Two of these lugs hold the lower eye of the actuator that inclines a treadmill's deck. Dimensions are from the centre of the eye's bolt.

- The bolt is 10 mm in diameter; the eye is 22.8 mm wide and 22 mm across, with one lug on each side.
- The lugs are welded to a steel cross tube with a 4.76 mm wall. Its front face is 20 mm behind the bolt, its top 19 mm above, and it is 88.9 mm deep front to back.
- The floor is 25 mm below the bolt.
- The actuator rises forward, away from the tube, at 51 to 56 degrees to the floor. It pushes down and back with up to 8 kN, shared by the two lugs and repeated at every running step.
- 20,000 a year.

The push acts 20 mm in front of the tube, so it tries to peel the lug off. Welded to the front face alone, the lug would load the top end of that weld in tension at every step. I therefore carry it over the tube's top edge and 55 mm back along the top, where the weld works mostly in shear.

Each lug takes 4 kN. In 3.04 mm sheet the bolt's bearing pressure is 4000/(10 x 3.04) = 132 MPa, which S355 carries easily. The hole is 10.3 mm, with nearly 12 mm of metal in front of it and below it. The lower edge is 17 mm under the bolt, which leaves 8 mm to the floor.

The lug is flat with rounded corners, so at this volume it is blanked and pierced in a press. It is powder coated with the base.

The model, in CadQuery:

```python
"""Foot lug, drawn lying flat: from the centre of the eye's bolt, x is forward and y is up; z is the sheet's thickness."""

import cadquery as cq

SHEET = 3.04
RAM_BOX = dict(type="box", w=88.9, h=38.1, wall=4.76, r=7)
EYE = 10.3
RAM_REACH = 20


def plate(corners, thick, *drilled):
    """A flat piece with holes (x, y, d)."""
    piece = cq.Workplane("XY").polyline([c[:2] for c in corners]).close().extrude(thick)
    for x, y, r in corners:
        if r:
            corner = cq.selectors.NearestToPointSelector((x, y, thick / 2))
            piece = piece.edges("|Z").edges(corner).fillet(r)
    for x, y, d in drilled:
        piece = piece.faces(">Z").workplane(origin=(x, y, thick)).hole(d)
    return piece


y, z = -RAM_REACH, RAM_BOX["h"] / 2

result = plate(
    [
        (y, -17, 2),
        (17, -17, 15),
        (17, 9, 14),
        (y + 4, z + 19, 20),
        (y - 55, z + 10, 4),
        (y - 55, z, 2),
        (y, z, 0),
    ],
    SHEET,
    (0, 0, EYE),
)
```
